Left side of the upper box of a kitchen hutch. In mm: d from the rear edge, h from the lower edge.

- Stands on a counter; a top, tied to the wall by two steel angles, lies at h 982. Both have bolts 8 from the inner face at d 50 and 245, dowels at d 82 and 213.
- Cupboard floor, h 509: bolts d 50 and 227, dowels d 82 and 195.
- Front rail, d 305: bolt h 459, dowel h 491.
- Rear rails, d 23: bolts h 18.5 and 442.5, dowels 32 higher.
- Backs, front faces at d 13: 6 thick to h 462.5, 3 above.
- Hinge plates at d 262, h 620 and 863; screws 32 apart, biting 15.
- 5 mm shelf pins at d 52 and 250, h 686 to 782, pitch 32.
- Doors flush at d 315.
- Bolts suit 15 mm cams, 24 from the joint.
- Loads: 300 N down; 200 N forward at h 795.
- 5,000 yearly.

The forward pull acts in the plane of the board. Held at both ends, it bends by 200 x 795 x 187 / 982 = 30 Nm, which is under 0.1 MPa on a section 315 mm deep. Strength is no issue, and the hinge screws decide instead: 15 mm of bite needs more than a 16 mm board. I take 22 mm MDF, routed from the inner face and coated.

Backs of two thicknesses share one line of groove. A 3.6 mm groove, 6 deep, runs the full height. A second cut behind it widens it to 6.6 for the thicker panels and ends round just above them, so the front faces stay in one plane.

Both ends have two cam pockets 12.5 deep, with 8 mm bores in the edge for the bolts and dowels of the counter and top. Face holes for the floor and rails are 12 deep and never reach the outside.

The model, in CadQuery:

```python
"""Hutch side left."""

import cadquery as cq

HEIGHT = 1803
SIDE, BOARD = 22, 16
EASE = 1  # chamfer on the doors, and on the front and upper edges that show
PLAY = 0.5  # between two boards that are each located by their own dowels or screws
SET_BACK = 2  # of the plinth and the front rail, behind the front edges of the sides
GAP = 3
COUNTER_Z = 805
HUTCH_D = 315  # the depth takes a 280 mm dinner plate behind the shut doors
HUTCH_TOP = HEIGHT - BOARD
RAIL_H = 76
REAR_RAIL_T = 18  # keeps the rear rails' bolts 10 from the groove
FRONT_RAIL_Z = 1246
FLOOR_Z = FRONT_RAIL_Z + RAIL_H - BOARD  # the cupboard floor lies flush with the front rail
REAR_RAIL_Z, LOWER_RAIL_Z = FLOOR_Z - PLAY - RAIL_H, COUNTER_Z + PLAY
SHELF_Z = 1548
CROWN_Z = HUTCH_TOP - BOARD
BACK_T = 3
BAY_BACK_T = 6  # thicker, as the edges at the seam stand free
BACK_Y = 13  # every back's front face, from the rear edge
GROOVE_W, GROOVE_DEPTH, BACK_PLAY = 3.6, 6, 1
GROOVE_Y = GROOVE_W / 2 - BACK_Y
BAY_GROOVE_Y = GROOVE_Y + BAY_BACK_T - BACK_T
BAY_BACK_TOP = REAR_RAIL_Z + RAIL_H / 2
GLAZED_H = CROWN_Z - FLOOR_Z - BOARD - 2 * GAP
GLAZED_Z = CROWN_Z - GAP - GLAZED_H / 2
HINGE_INSET = 100  # from the door's top and bottom
PITCH = 32
CAM_EDGE = 24
CAM_DEPTH = 12.5
CAM_REAR, CAM_FRONT, CAM_RAIL = 50, 70, 18  # from a panel's rear and front edges, and a rail's lower edge
BOLT_HOLE, BOLT_BORE, FACE_DEPTH, EDGE_DEPTH = 5, 8, 12, 20  # for 24 mm cam bolts and 8 x 30 dowels
DOWEL_TIGHT = 7.75
DOWEL_PUSH = 8
PIN_INSET, PIN_DEPTH, SHELF_PLAY, SHELF_FRONT = 37, 10, 2, 12
UPPER_PINS = (-2, -1, 0, 1)
PILOT = 2.5
PLATE_PILOT_DEPTH = 16
CAM_FITTING_D = 15  # cam diameter, and the hole in the board
CAM_FITTING_AXIS = 8.0  # bolt's axis below the board's face
SHELF_PIN_D = 5
SHELF_PIN_UP = 7  # the pin's axis above the shelf's underside
CONCEALED_HINGE_HX = 37  # plate's screws from the door's back face
CONCEALED_HINGE_HY = 32  # plate's screws, apart

FRONT_RAIL_Y = HUTCH_D - SET_BACK - BOARD


def stations(depth):
    """Each bolt's y, and the y of the dowel beside it."""
    return (-CAM_REAR, -CAM_REAR - PITCH), (CAM_FRONT - depth, CAM_FRONT - depth + PITCH)


# bolts and dowels of the floor and the rails, as (y, z) on the inner face
floor_axis = FLOOR_Z + CAM_FITTING_AXIS
rear_rail_y = CAM_FITTING_AXIS - BACK_Y - REAR_RAIL_T
rail_bolts = [
    (CAM_FITTING_AXIS - FRONT_RAIL_Y - BOARD, FRONT_RAIL_Z + CAM_RAIL),
    (rear_rail_y, REAR_RAIL_Z + CAM_RAIL),
    (rear_rail_y, LOWER_RAIL_Z + CAM_RAIL),
]
bolts = [(y, floor_axis) for y, _ in stations(FRONT_RAIL_Y)] + rail_bolts
dowels = [(y, floor_axis) for _, y in stations(FRONT_RAIL_Y)] + [(y, z + PITCH) for y, z in rail_bolts]

# cams at the foot and the top
cams = [(y, z) for y, _ in stations(HUTCH_D) for z in (COUNTER_Z + CAM_EDGE, HUTCH_TOP - CAM_EDGE)]

plate_screws = [
    (BOARD - HUTCH_D + CONCEALED_HINGE_HX, GLAZED_Z + i * (GLAZED_H / 2 - HINGE_INSET) + k * CONCEALED_HINGE_HY / 2)
    for i in (-1, 1)
    for k in (-1, 1)
]

shelf_depth = HUTCH_D - BOARD - SHELF_FRONT - BACK_Y - SHELF_PLAY
pins = [
    (-BACK_Y - SHELF_PLAY - y, SHELF_Z + SHELF_PIN_UP + k * PITCH)
    for y in (PIN_INSET, shelf_depth - PIN_INSET)
    for k in UPPER_PINS
]


def drill(points, diameter, depth):
    """Holes into the inner face, with heights from the ground."""
    return (
        cq.Workplane("YZ", origin=(0, 0, -COUNTER_Z))
        .pushPoints(points)
        .circle(diameter / 2)
        .extrude(-depth)
    )


height = HUTCH_TOP - COUNTER_Z
panel = (
    cq.Workplane("XY")
    .box(SIDE, HUTCH_D, height, centered=False)
    .translate((-SIDE, -HUTCH_D, 0))
    .edges("|Z and <Y")
    .chamfer(EASE)
)

# groove for the back
groove = (
    cq.Workplane("XY")
    .box(2 * GROOVE_DEPTH, GROOVE_W, height, centered=(True, False, False))
    .translate((0, -BACK_Y, 0))
)
# widened for the bay's backs
bay_groove = (
    cq.Workplane("YZ")
    .center(BAY_GROOVE_Y, 0)
    .slot2D(2 * (BAY_BACK_TOP + BACK_PLAY - COUNTER_Z) + GROOVE_W, GROOVE_W, 90)
    .extrude(GROOVE_DEPTH, both=True)
)
panel = panel.cut(groove).cut(bay_groove)

panel = (
    panel.cut(drill(bolts, BOLT_HOLE, FACE_DEPTH))
    .cut(drill(dowels, DOWEL_TIGHT, FACE_DEPTH))
    .cut(drill(cams, CAM_FITTING_D, CAM_DEPTH))
    .cut(drill(plate_screws, PILOT, PLATE_PILOT_DEPTH))
    .cut(drill(pins, SHELF_PIN_D, PIN_DEPTH))
)

# bolt bores and dowel holes in the lower and upper ends
end_bores = (
    cq.Workplane("XY")
    .pushPoints([(-CAM_FITTING_AXIS, y) for y, _ in stations(HUTCH_D)])
    .circle(BOLT_BORE / 2)
    .extrude(CAM_EDGE)
)
end_dowels = (
    cq.Workplane("XY")
    .pushPoints([(-CAM_FITTING_AXIS, y) for _, y in stations(HUTCH_D)])
    .circle(DOWEL_PUSH / 2)
    .extrude(EDGE_DEPTH)
)
for holes in (end_bores, end_dowels):
    panel = panel.cut(holes).cut(holes.mirror("XY", (0, 0, height / 2)))

result = panel
```
